This is the pressure housing and mount of a small double-acting air cylinder. Distances run from its rod-end face.

- A piston with a 12 mm seal slides inside. The bore floor lies at 25.8 mm. The seal sweeps from 10.6 to 19.4 mm, and air must enter beyond both ends of that.
- A round cover, 13.95 mm in diameter and 9 mm long, closes the rod end flush. It has no gasket: anaerobic retaining sealant bonds and seals it in its seat. An M4 × 5 set screw, centred at 3 mm, locks it from the side and ends on a 13 mm circle.
- Two M5 air ports on one side.
- Four mounting holes on a 15.5 mm square: M3 bolts through, or M4 screws from either end.
- Switches slide along two opposite sides. Each is 4.2 mm wide at its back and 4.4 mm high, with 45° shoulders from 3.1 to 3.65 mm above the back, up to a 3 mm face.
- Proof pressure 1.6 MPa.
- Room: 28 mm square, 31 mm long.
- 20,000 a year.

Both switch slots run the full length, so an extruded 6063-T6 profile supplies them with the outline. It is 25 mm square, with corners trimmed to a 31 mm circle. Sawn pieces are milled to 28 mm.

The bore is blind, which saves a second cover. Its 2.2 mm end wall sees 0.75 × 1.6 × 6.02²/2.2² = 9 MPa. The bore is cut to 12.04 mm, because 25 µm of hard anodising closes it to 12.015 mm. A 30° ramp leads the seal in from the 14 mm cover seat.

The ports sit 11.5 and 23 mm from the rod face. Their 1 mm drillings are offset 1.5 mm toward the ends, to 10 and 24.5 mm, outside the seal's sweep. The port floors leave 0.48 mm to the bore in the middle, and 0.36 mm at one edge of the rod port, where the ramp begins.

Counterbores of 6.1 mm sink the M3 heads at either end, with M4 threads under them. The slots have 3.3 mm mouths and 45° shoulders for the switch to wedge against.

The model, in FreeCAD:

```python
"""Body. As machined, before its hard anodising; the bore is burnished. Stands on its closed end, z = 0; the rod-end face is at z = 28."""

import FreeCAD as App
import Part
from FreeCAD import Vector
from math import radians, tan

BORE = 12
COAT_ROOM = 0.04  # on the bore, which 25 um of hard anodising then close to 12.015, the middle of H8
EDGE = 0.2
SEAL_RAMP = 30  # degrees, wherever a seal passes
PITCH = {2: 0.4, 3: 0.5, 4: 0.7, 5: 0.8}  # ISO metric coarse threads
TAP_LEAD = {d: 1.5 * pitch for d, pitch in PITCH.items()}  # of a bottoming tap, form E: a thread runs out this far past its full depth
SIDE = 25
CORNER_D = 31
CORNER_R = 0.5
LENGTH = 28
END_WALL = 2.2
FLOOR_POINT = 0.4  # the drill's point in the floor of the bore
DRILL_ANGLE = 140
BORE_RAMP = 0.6  # length of the lead-in for the piston seal
HOLE_PITCH = 15.5
HOLE_D = 3.2  # for M3 through bolts
HOLE_THREAD = 4  # ISO M4, under each counterbore
HOLE_THREAD_DEPTH = 6 + TAP_LEAD[HOLE_THREAD]
COUNTERBORE_D, COUNTERBORE_DEPTH = 6.1, 3.5
SLOT_MOUTH, SLOT_W, SLOT_DEPTH = 3.3, 4.4, 4.5
SLOT_LIP = 0.7
SLOT_R = 0.3
FLOOR_GROOVE_W, FLOOR_GROOVE_DEPTH = 0.8, 0.3
SLOT_FLOOR = SIDE / 2 - SLOT_DEPTH
PORT_THREAD, PORT_CORE = 5, 4.2  # ISO M5 x 0.8 ports for gasket-sealed push-in fittings
PORT_FULL_THREAD = 3.6  # takes a 4 mm stud, less its 0.5 mm gasket
PORT_THREAD_DEPTH = PORT_FULL_THREAD + TAP_LEAD[PORT_THREAD]
PORT_DEPTH = 6
HEAD_PORT_Z, ROD_PORT_Z = 5, LENGTH - 11.5
DRILLING_D, DRILLING_OFFSET = 1, 1.5  # from each port into the bore, set off toward its end of the cylinder
PORTS = [(HEAD_PORT_Z, HEAD_PORT_Z - DRILLING_OFFSET), (ROD_PORT_Z, ROD_PORT_Z + DRILLING_OFFSET)]
LOCK_THREAD = 4
LOCK_FROM_FACE = 3
LOCK_Z = LENGTH - LOCK_FROM_FACE
COVER_D = 14
COVER_L = 9
COVER_Z = LENGTH - COVER_L

ORIGIN, X_AXIS, Y_AXIS, Z_AXIS = Vector(0, 0, 0), Vector(1, 0, 0), Vector(0, 1, 0), Vector(0, 0, 1)


def slope(angle):
    return tan(radians(angle))


def half_section(*points):
    """The outline of a round piece, as (diameter, z) corners, to be revolved about z."""
    corners = [Vector(d / 2, 0, z) for d, z in points]
    return Part.Face(Part.makePolygon(corners + corners[:1]))


def body_blank():
    blank = Part.makeBox(SIDE, SIDE, LENGTH, Vector(-SIDE / 2, -SIDE / 2, 0))
    blank = blank.common(Part.makeCylinder(CORNER_D / 2, LENGTH))
    upright = [e for e in blank.Edges if abs(e.CenterOfMass.z - LENGTH / 2) < 1e-4]
    blank = blank.makeFillet(CORNER_R, upright)
    ends = [e for e in blank.Edges if abs(e.CenterOfMass.z - LENGTH / 2) > LENGTH / 2 - 1e-4]
    return blank.makeChamfer(EDGE, ends)


def body_slots():
    """Both switch slots: rounded lips, 45 degree shoulders under them, and a fine groove along the floor."""
    face, lip = SIDE / 2, SIDE / 2 - SLOT_LIP
    shoulder = lip - (SLOT_W - SLOT_MOUTH) / 2
    half = [(SLOT_FLOOR, FLOOR_GROOVE_W / 2), (SLOT_FLOOR, SLOT_W / 2), (shoulder, SLOT_W / 2),
            (lip, SLOT_MOUTH / 2), (face, SLOT_MOUTH / 2), (face, SLOT_W), (face + 1, SLOT_W)]
    groove = (SLOT_FLOOR - FLOOR_GROOVE_DEPTH, 0)
    points = [groove] + half + [(x, -y) for x, y in reversed(half)] + [groove]
    slot = Part.Face(Part.makePolygon([Vector(x, y, 0) for x, y in points])).extrude(Vector(0, 0, LENGTH))
    corners = [Vector(x, side * y, LENGTH / 2) for side in (1, -1)
               for x, y in [(SLOT_FLOOR, SLOT_W / 2), (face, SLOT_MOUTH / 2)]]
    slot = slot.makeFillet(SLOT_R, [e for e in slot.Edges if any((e.CenterOfMass - c).Length < 1e-4 for c in corners)])
    return [slot, slot.mirror(ORIGIN, X_AXIS)]


bore, point_d = BORE + COAT_ROOM, 2 * FLOOR_POINT * slope(DRILL_ANGLE / 2)
body = body_blank()
for slot in body_slots():
    body = body.cut(slot)

# Blind bore, and the seat of the rod cover
body = body.cut(half_section(
    (0, END_WALL - FLOOR_POINT), (point_d, END_WALL), (bore, END_WALL), (bore, COVER_Z - BORE_RAMP),
    (bore + 2 * BORE_RAMP * slope(SEAL_RAMP), COVER_Z), (COVER_D, COVER_Z), (COVER_D, LENGTH - EDGE),
    (COVER_D + 2 * EDGE, LENGTH), (0, LENGTH)).revolve(ORIGIN, Z_AXIS, 360))

# Mounting holes, alike from both ends
thread_end = COUNTERBORE_DEPTH + HOLE_THREAD_DEPTH
hole_end = [(COUNTERBORE_D + EDGE, 0), (COUNTERBORE_D, EDGE / 2), (COUNTERBORE_D, COUNTERBORE_DEPTH),
            (HOLE_THREAD, COUNTERBORE_DEPTH), (HOLE_THREAD, thread_end), (HOLE_D, thread_end)]
hole = half_section((0, 0), *hole_end, *[(d, LENGTH - z) for d, z in reversed(hole_end)],
                    (0, LENGTH)).revolve(ORIGIN, Z_AXIS, 360)
for x in (-HOLE_PITCH / 2, HOLE_PITCH / 2):
    for y in (-HOLE_PITCH / 2, HOLE_PITCH / 2):
        body = body.cut(hole.translated(Vector(x, y, 0)))

# Air ports
port = half_section((0, -PORT_DEPTH), (PORT_CORE, -PORT_DEPTH), (PORT_CORE, -PORT_THREAD_DEPTH),
                    (PORT_THREAD, -PORT_THREAD_DEPTH), (PORT_THREAD, -EDGE), (PORT_THREAD + 2 * EDGE, 0),
                    (0, 0)).revolve(ORIGIN, Z_AXIS, 360)
port = port.rotated(ORIGIN, X_AXIS, -90)
for port_z, drilling_z in PORTS:
    body = body.cut(port.translated(Vector(0, SIDE / 2, port_z)))
    body = body.cut(Part.makeCylinder(DRILLING_D / 2, SIDE / 2, Vector(0, 0, drilling_z), Y_AXIS))

# Set screw for the rod cover
lock = half_section((0, -SIDE / 2), (LOCK_THREAD, -SIDE / 2), (LOCK_THREAD, -EDGE),
                    (LOCK_THREAD + 2 * EDGE, 0), (0, 0)).revolve(ORIGIN, Z_AXIS, 360)
body = body.cut(lock.rotated(ORIGIN, X_AXIS, 90).translated(Vector(0, -SIDE / 2, LOCK_Z)))

result = body.removeSplitter()
Part.show(result)
```
